Automatic sliding doors in an air shower need an end stop for each leaf, open and shut. This bracket carries its rubber buffer; 1,600 are made a year.

Take x from the hanger's face at the end of its travel, positive along the hanger, and height from the track's mounting rib.

- Buffer: 20 mm across, 15 mm long, M6 stud 18 mm long with a lock nut. Its axis is at height 39, its nose at x = 0, adjustable 3 mm either way.
- Two tapped M5 holes in the rib at x = 12 and 32.
- The hanger passes over these screws, with its lowest edge at height 28.
- Worst case: a 25 kg leaf arrives at 0.4 m/s and the rubber stops it in about 5 mm.
- Dry, indoors, behind a cover.

The blow sizes it. The leaf brings ½ × 25 × 0.4² = 2 J; stopped in 5 mm, the force peaks near 800 N at height 39. At the foot of the upright that bends a section 28 mm wide and 6 mm thick with 800 × 36 N mm, about 170 MPa. In 5 mm sheet it would be 250 MPa, past the yield point of S235.

So it is an L of 6 mm mild steel, laser cut, folded with an 8 mm inside radius and zinc plated. The foot runs under the hanger to the two screws, where its low height is no hindrance.

The upright's face stands 18 mm back: 15 mm of buffer and 3 mm for setting it. The M6 thread is cut straight into the 6 mm sheet, so turning the buffer adjusts the stop and its nut locks it.

The model, in OpenSCAD:

```openscad
// Stop bracket.

$fn = 96;

STOP_H = 28;
BUFFER_D = 20;
BUFFER_L = 15;
BUFFER_OUT = 39;
BUFFER_SET = 3;
STOP_T = 6;
STOP_BEND_R = 8;  // inside radius
STOP_SCREW_XS = [12, 32];
STOP_FACE = -BUFFER_L - BUFFER_SET;
CLEAR = 5.5;      // M5
BUFFER_HOLE = 6;  // M6
eps = 1;

back = STOP_FACE - STOP_T;
top = BUFFER_OUT + BUFFER_D / 2;
end = STOP_SCREW_XS[1] + 10;

// Points of an arc about c, from angle a to angle b.
function arc(c, r, a, b) =
    let (n = ceil($fn / 4))
    [for (i = [0:n]) let (w = a + (b - a) * i / n) c + r * [cos(w), sin(w)]];

// The section of the folded sheet, with x along the foot and y up the wall.
module folded() {
    bend = [STOP_FACE + STOP_BEND_R, STOP_T + STOP_BEND_R];
    polygon(concat(
        [[back, top]],
        arc(bend, STOP_BEND_R + STOP_T, 180, 270),
        [[end, 0], [end, STOP_T]],
        arc(bend, STOP_BEND_R, 270, 180),
        [[STOP_FACE, top]]
    ));
}

// A hole through the sheet, up from its underside.
module hole(d) {
    translate([0, 0, -eps])
        cylinder(d = d, h = STOP_T + 2 * eps);
}

difference() {
    rotate([90, 0, 0])
        linear_extrude(height = STOP_H, center = true)
            folded();

    for (x = STOP_SCREW_XS)
        translate([x, 0, 0])
            hole(CLEAR);

    translate([back, 0, BUFFER_OUT])
        rotate([0, 90, 0])
            hole(BUFFER_HOLE);
}
```
